In each leg of a motion platform, this part joins the ball nut to the hollow rod and slides in a 50 mm bore. The nut's nose is M40 x 1.5 and 19 mm long, with a grease port in its end face 16 mm from the axis. The rod's end is M36 x 1.5 and 22 mm long, and closed at its far end. The 25 mm screw passes through. The part carries guide strips 9.7 x 1.5 mm and a magnet strip 5 x 1.5 mm for position switches. Grease comes from a fixed nipple in the bore's wall at one set stroke, with the rod at any angle. At the front limit its front face stops 18 mm short of a rod bush 30 mm long; bush and rearmost guide must then be at least 90 mm apart, middle to middle. It transmits up to 10.2 kN both ways, and 19 N m that tries to unscrew the threads. The yearly number is 180.

The guides' spacing sets the length. At 80 mm, the rear guide's middle is 67 mm behind the front face, and the bush's middle 33 mm ahead of it, so they stay 100 mm apart.

Everything is round, so it is turned from bar to 49 mm. The thinnest place is where the grease groove, 45 mm, begins level with the end of the nut thread's relief, 40.4 mm. That leaves 309 mm², and the peak load gives 33 MPa. With so little metal round a thread, 7075-T6 is worth having.

A ring groove between the guides meets the nipple at any angle of the rod. A 3 mm cross hole leads from it to a 36 mm room over the nut's port. The magnet's groove is 2 mm deep, so the strip stays below the surface.

Nut and rod are screwed home with thread lock, and an M4 set screw locks each thread as well. The set screws alone are not sure to hold the 19 N m. A 5 mm side hole vents the rod and takes a hook spanner.

CAD program (FreeCAD, mm):

```python
"""Carrier. z = 0 is its rear face, where the nut screws in; the front face, on the rod's side, is at z = 80."""

import FreeCAD as App
import Part
from FreeCAD import Vector

LEAD_IN = 0.5
ROD_THREAD = 36
RELIEF_W = 3
NOSE_D = 40
CARRIER_D, CARRIER_L, WEB_FROM, WEB_TO, WEB_D = 49, 80, 20, 59, 27  # long enough to keep 100 mm between guide ring and bush at the front limit
GUIDE_ID, GUIDES, GUIDE_W, MAGNET_ID, MAGNET_Z, MAGNET_W = 46.9, (8, 28), 10, 45, 41, 5
GREASE_ID, GREASE_W, GREASE_D, GREASE_ROOM = 45, 6, 3, 36  # a groove between the guide rings, drilled to a room over the nut's port; it meets the nipple 74 mm out
AIR_Z, AIR_D = 52, 5  # vents the rod, and takes a hook spanner
CARRIER_LOCKS = ((4, NOSE_D), (70, ROD_THREAD))  # height of each set screw and the thread that it bears on

CARRIER_GROOVES = [(GUIDE_ID, GUIDES[0], GUIDE_W), (GREASE_ID, WEB_FROM, GREASE_W), (GUIDE_ID, GUIDES[1], GUIDE_W), (MAGNET_ID, MAGNET_Z, MAGNET_W)]  # floor, height and width

carrier = Part.makeCylinder(CARRIER_D / 2, CARRIER_L)
carrier = carrier.makeChamfer(LEAD_IN, [e for e in carrier.Edges if isinstance(e.Curve, Part.Circle)])

# the bore from rear to front, with its thread reliefs
bore = [
    (0, 0),
    (NOSE_D / 2, 0),
    (NOSE_D / 2, WEB_FROM - RELIEF_W),
    (NOSE_D / 2 + 0.2, WEB_FROM - RELIEF_W),
    (NOSE_D / 2 + 0.2, WEB_FROM),
    (GREASE_ROOM / 2, WEB_FROM),
    (GREASE_ROOM / 2, WEB_FROM + GREASE_W),
    (WEB_D / 2, WEB_FROM + GREASE_W),
    (WEB_D / 2, WEB_TO),
    (ROD_THREAD / 2 + 0.2, WEB_TO),
    (ROD_THREAD / 2 + 0.2, WEB_TO + RELIEF_W),
    (ROD_THREAD / 2, WEB_TO + RELIEF_W),
    (ROD_THREAD / 2, CARRIER_L),
    (0, CARRIER_L),
    (0, 0),
]
profile = Part.Face(Part.makePolygon([Vector(r, 0, z) for r, z in bore]))
carrier = carrier.cut(profile.revolve(Vector(0, 0, 0), Vector(0, 0, 1), 360))

# the grooves outside
for floor, z, width in CARRIER_GROOVES:
    ring = Part.makeCylinder(CARRIER_D, width, Vector(0, 0, z))
    carrier = carrier.cut(ring.cut(Part.makeCylinder(floor / 2, width, Vector(0, 0, z))))

for z, _ in CARRIER_LOCKS:
    carrier = carrier.cut(Part.makeCylinder(4 / 2, CARRIER_D / 2, Vector(CARRIER_D / 2, 0, z), Vector(-1, 0, 0)))
carrier = carrier.cut(Part.makeCylinder(GREASE_D / 2, CARRIER_D, Vector(0, -CARRIER_D / 2, WEB_FROM + GREASE_W / 2), Vector(0, 1, 0)))
carrier = carrier.cut(Part.makeCylinder(AIR_D / 2, CARRIER_D / 2, Vector(-CARRIER_D / 2, 0, AIR_Z), Vector(1, 0, 0)))

result = carrier
Part.show(result)
```
